This piece closes the top of a pool robot, leads the pump's water out and keeps fingers away from the impeller. Measure from the seat in the shell, z up, with the impeller's axis as centre.

The seat is an oval pocket, 194.4 x 118.4 mm, with pilot holes for 3.5 screws at (0, ±50) and a round hole of 86 mm in the middle. The impeller is 75 mm across and turns at 2,650 rpm. Its blades lie between z -12 and -2, and its screw ends at +4.4. Water comes in from all round below; the motor's head is at z -29. Flow is 16 m³/h.

A 12 mm cable in a 15.3 mm spiral guard rises at x 97, y 0, and from z -1.5 bends toward -x and -y at a radius of 37 mm. A clamp closes the space under it at z -2.7. The shell's floor has a 17.5 mm wide slot from there to the pump, which must not draw air or water.

The shell's air slots, 3.4 x 14, are at (±69, ±42). The 5.6 mm finger probe must not pass. Full sun; 20,000 a year.

ASA stands the sun, and injection moulding makes dome, duct and grille in one piece. The dome is 2.5 mm thick.

The duct's bore is about 77.5 mm at the blades, which leaves 1.2 to 1.4 mm at their tips. It ends at z -18, 11 mm above the motor's head, so water can enter all round.

The grille is 6 mm thick, with five rings of slots 5 mm wide: the 5.6 mm probe stays out. About 3,100 mm² is open, so 4.4 l/s leaves at 1.4 m/s. Eight vanes cross the rings and take swirl out of the jet. The hub is cored to avoid a thick lump.

A notch in the edge passes the cable's guard. Between it and the pump a 1.6 mm wall reaches down into the shell's slot and stops 0.2 mm above the clamp. Slots over those of the shell, and two 2.5 mm holes in the dome, let air out. The screw heads sit in wells.

The model, in CadQuery:

```python
"""Top insert. The seat, from which the brief measures, lies on z = 184 here."""

import math
import cadquery as cq

draft, fine_draft, pin_draft = 1, 0.6, 0.55
clear_d = {2.9: 3.2, 3.5: 3.9, 4.2: 4.6}
insert_a, insert_b, insert_rim_z, insert_rise = 97, 59, 192, 13
pocket_z, insert_screw_y = 184, 50
entry_x, entry_d = 97, 19
duct_d, duct_z, grille_z = 78, 166, (194, 200)
grille_hub_r, grille_slot, grille_ring, grille_rings, grille_vanes = 6, 5, 1.6, 5, 8  # a child's finger (the 5.6 mm probe) doesn't pass
vent_d, vent_w, pocket_vent, dome_vent_x = 2.5, 3.4, (69, 42), 45  # each high point lets its air go as the robot sinks
bulkhead_x = 83
clamp_z = (167, 181.3)


def slope(degrees):
    return math.tan(math.radians(degrees))


def place(body, points):
    """A copy of the body at each point (x, y)."""
    return cq.Workplane().pushPoints(points).eachpoint(lambda loc: body.val().moved(loc))


def slab(w, l, start, end, taper=0, at=((0, 0),)):
    """A block, w x l at start, that narrows by its taper toward end."""
    step = abs(end - start) * slope(taper)
    body = (
        cq.Workplane(origin=(0, 0, start))
        .rect(w, l)
        .workplane(offset=end - start)
        .rect(w - 2 * step, l - 2 * step)
        .loft(ruled=True)
    )
    return place(body, at)


def rod(d, start, end, taper=0, at=((0, 0),)):
    """A round pin, d across at start, that narrows by its taper toward end."""
    far_r = d / 2 - abs(end - start) * slope(taper)
    body = (
        cq.Workplane("XZ")
        .polyline([(0, start), (d / 2, start), (far_r, end), (0, end)])
        .close()
        .revolve(360, (0, 0, 0), (0, 1, 0))
    )
    return place(body, at)


def corners(x, y):
    return [(sx * x, sy * y) for sx in ((1, -1) if x else (1,)) for sy in ((1, -1) if y else (1,))]


def insert_dome(depth=0):
    a, b = insert_a - depth, insert_b - depth
    top = insert_rim_z + insert_rise - depth
    dome = (
        cq.Workplane("XZ")
        .moveTo(0, pocket_z - depth)
        .lineTo(b, pocket_z - depth)
        .lineTo(b - 0.2, insert_rim_z)
        .bezier(
            [
                (b - 0.2, insert_rim_z),
                (b - 0.4, insert_rim_z + 0.5 * (insert_rise - depth)),
                (0.75 * b, top),
                (duct_d / 4, top),
            ]
        )
        .lineTo(0, top)
        .close()
        .revolve(360, (0, 0, 0), (0, 1, 0))
    )
    stretch = cq.Matrix([[a / b, 0, 0, 0], [0, 1, 0, 0], [0, 0, 1, 0]])
    return cq.Workplane(obj=dome.val().transformGeometry(stretch))


def grille_slots():
    """Rings of slots between the vanes."""
    low, high = grille_z[0] - 0.5, grille_z[1] + 0.5
    step = (high - low) * slope(draft)
    slots = cq.Workplane("XZ")
    for k in range(grille_rings):
        r = grille_hub_r + k * (grille_slot + grille_ring)
        slots = slots.polyline([(r + step, low), (r + grille_slot - step, low), (r + grille_slot, high), (r, high)]).close()
    slots = slots.revolve(360, (0, 0, 0), (0, 1, 0))
    for k in range(grille_vanes // 2):
        vane = slab(duct_d + 2, grille_ring, high, low, -draft)
        slots = slots.cut(vane.rotate((0, 0, 0), (0, 0, 1), 360 * (k + 0.5) / grille_vanes))
    return slots


screws = corners(0, insert_screw_y)

rib_y = (duct_d / 2 + 1, insert_b - 1.5)
ribs = (
    cq.Workplane(origin=(0, 0, pocket_z + 0.5))
    .pushPoints(corners(0, sum(rib_y) / 2))
    .rect(2, rib_y[1] - rib_y[0])
    .extrude(210 - pocket_z - 0.5)
)
under = (
    rod(duct_d + 5.4, 210, duct_z, fine_draft)
    .union(rod(11.6, pocket_z, 210, -draft, screws))
    .union(ribs)
    .union(slab(1.6, insert_b + 10, pocket_z, 210, -pin_draft, [(bulkhead_x, 0)]))  # parts the cable's notch from the pump's suction
    .intersect(insert_dome(1.2).union(rod(2 * insert_screw_y - 13, duct_z - 1, pocket_z)))
)

shell = (
    insert_dome()
    .cut(insert_dome(2.5))
    .union(under)
    .union(slab(1.6, entry_d - 2, pocket_z, clamp_z[1] + 0.2, draft, [(bulkhead_x, 0)]))
    .cut(rod(duct_d - 1, grille_z[0], duct_z - 1, -draft))
    .cut(rod(duct_d - 1, grille_z[0], 215, -draft))
)

# the grille's vanes take the swirl out of the jet
grille = cq.Workplane(origin=(0, 0, grille_z[0])).circle(duct_d / 2 + 0.5).extrude(grille_z[1] - grille_z[0])

result = (
    shell.union(grille)
    .cut(grille_slots())
    .cut(slab(vent_w, 14, pocket_z - 1, insert_rim_z - 1, draft, corners(*pocket_vent)))
    .cut(rod(vent_d, grille_z[0], 215, -draft, corners(dome_vent_x, 0)))
    .cut(rod(8, grille_z[0] - 1, grille_z[1] - 2, draft))
    .cut(rod(7.4, pocket_z + 2.5, 215, -draft, screws))
    .cut(rod(clear_d[3.5], pocket_z - 1, pocket_z + 3, 0, screws))
    .cut(rod(entry_d + 0.5, pocket_z - 1, 215, -draft, [(entry_x - 2, -2)]))
)
```
